We need one standoff for two places in a field drone, 520 pieces a year in all.

In both places it holds two parallel faces 28 mm apart, and M3 screws enter it from each end along its axis. Five stand under a battery tray, where the screws reach 6.5 mm in. Eight are in the leg mounts, four to a leg; there the screws reach 9.5 mm in at one end and 8 mm at the other.

The leg mount sets the load. In a 3 g landing at 6.9 kg, the four posts of one leg together carry about 160 N sideways between their end faces. Either end may face either way at assembly. It lives outdoors, and every gram counts.

I check the diameter against the side load. Each post takes 40 N. Held square at both ends over 28 mm, it bends with 40 x 14 = 560 N mm at the end faces. A 6 mm post measures 5.2 mm there, inside its chamfer. With a 3 mm thread that leaves a section modulus of about 12 mm³, so it sees 46 MPa. 6061 bears that easily, and steel would weigh nearly three times as much.

I turn it from round bar, tap both ends and anodise it. The deepest screw goes in 9.5 mm, so both threads are 10.5 mm deep and the post can be fitted either way up. With room for the tap and the drill's point, each hole ends 13.25 mm in, which leaves 1.5 mm solid in the middle. The ends have 0.4 mm chamfers.

The model, in FreeCAD:

```python
"""Post."""

import FreeCAD as App
import Part
from FreeCAD import Vector

POST_D, POST_L, POST_TAP = 6, 28, 10.5

diameter = POST_D
length = POST_L
tap = POST_TAP

piece = Part.makeCylinder(diameter / 2, length)
piece = piece.makeChamfer(0.4, [e for e in piece.Edges if isinstance(e.Curve, Part.Circle)])

for start, way in ((0, 1), (length, -1)):
    axis = Vector(0, 0, way)
    thread = Part.makeCylinder(1.5, tap, Vector(0, 0, start), axis)
    drill = Part.makeCylinder(1.25, 2, Vector(0, 0, start + way * tap), axis)
    tip = Part.makeCone(1.25, 0, 0.75, Vector(0, 0, start + way * (tap + 2)), axis)
    piece = piece.cut(thread.multiFuse([drill, tip]))

result = piece.removeSplitter()
Part.show(result)
```
